This part holds the top of a multicopter's leg strut between two bracket plates. The strut is a round tube, 20 mm outside with a 1.5 mm wall, bonded in from below.

Use the strut's axis and its cross hole as datum. The hole is 3.2 mm and lies 13 mm below the strut's upper end. The plates' inner faces are 32 mm apart. Each has a hole in line with that cross hole, and four more round it on a rectangle 23 mm across the strut and 22 mm along it. All are for M3 screws.

A landing at 3 g brings 24.5 N m in the plane of the plates and 164 N along the strut. If the glue fails, the strut must still stay in. The leg works outdoors; we need 600 a year.

A block that fills the space between the plates lets them carry the moment directly. It is 32 mm thick, 30 mm wide and 32 mm long. Eight screws on a radius of 15.9 mm share 24.5 N m, so each takes 24.5 / (8 × 0.0159) = about 190 N.

The bore is 20.2 mm, which leaves 0.1 mm a side for epoxy, and 29 mm deep. The strut stands against a 3 mm floor, so the landing load doesn't depend on the glue. A 14 mm hole through the floor saves weight and lets air out as the strut goes in.

The middle thread runs through both cheeks. A screw from each side passes its plate and stands in the strut's cross hole, as a lock if the bond fails. Walls beside the strut are 4.9 mm or more.

It is milled from 6061-T6 square bar, mouth up, and anodised. The cheek holes are made in a jig.

The part in build123d (millimetres):

```python
"""Leg socket. z runs up the strut, which is bonded in from below and stands against the floor; a screw in each cheek pins it."""

from build123d import *

M3 = 3
THREAD_DEPTH = 7  # blind M3 threads
BOND_GAP = 0.1  # a side, for epoxy
LEAD_IN = 0.4
EDGE = 1  # broken outside corners
LEG_RING_W = 32
STRUT_D = 20
LEG_SOCKET_W, LEG_SOCKET_L, LEG_SOCKET_FLOOR, LEG_SOCKET_HOLE = 30, 32, 3, 14
LEG_SOCKET_SCREWS = (23, 22)  # across and along
BOTH = (1, -1)


def grid(across, along):
    return [(i * across / 2, j * along / 2) for i in BOTH for j in BOTH]


def mirrored(half):
    """An outline from its right half."""
    return [*half, *((-x, *rest) for x, *rest in reversed(half))]


def facing(at, way):
    """A place whose z points that way: out of a drilled face, or toward a screw's head."""
    return Location(Plane(at, z_dir=way))


DOWN = (0, 0, -1)


def octagon_corners(w, h, facet):
    return mirrored([(w / 2 - facet, -h / 2), (w / 2, facet - h / 2), (w / 2, h / 2 - facet), (w / 2 - facet, h / 2)])


def outline(corners, radius=0.0):
    """A polygon with rounded corners; a corner given as x, y, r has its own radius."""
    points = [c[:2] for c in corners]
    if sum(a[0] * b[1] - b[0] * a[1] for a, b in zip(points, points[1:] + points[:1])) < 0:
        points.reverse()
    with BuildSketch() as sketch:
        Polygon(*points, align=None)
        for corner in corners:
            if r := corner[2] if len(corner) > 2 else radius:
                fillet(sketch.vertices().sort_by_distance(corner[:2])[0], r)
    return sketch.sketch


def bore_at(places, d, depth):
    """Cuts a hole into the piece being built, down from each place."""
    with Locations(*places):
        Cylinder(d / 2, depth, align=(Align.CENTER, Align.CENTER, Align.MAX), mode=Mode.SUBTRACT)


with BuildPart() as socket:
    with BuildSketch():
        add(outline(octagon_corners(LEG_SOCKET_W, LEG_RING_W, EDGE)))
        Circle(LEG_SOCKET_HOLE / 2, mode=Mode.SUBTRACT)
    extrude(amount=LEG_SOCKET_L / 2, both=True)
    bore_at([facing((0, 0, -LEG_SOCKET_L / 2), DOWN)], STRUT_D + 2 * BOND_GAP, LEG_SOCKET_L - LEG_SOCKET_FLOOR)
    chamfer(socket.faces().sort_by(Axis.Z)[0].inner_wires()[0].edges(), LEAD_IN)
    bore_at([facing((x, j * LEG_RING_W / 2, z), (0, j, 0)) for x, z in grid(*LEG_SOCKET_SCREWS) for j in BOTH], M3, THREAD_DEPTH)
    bore_at([facing((0, LEG_RING_W / 2, 0), (0, 1, 0))], M3, LEG_RING_W)

result = socket.part
```
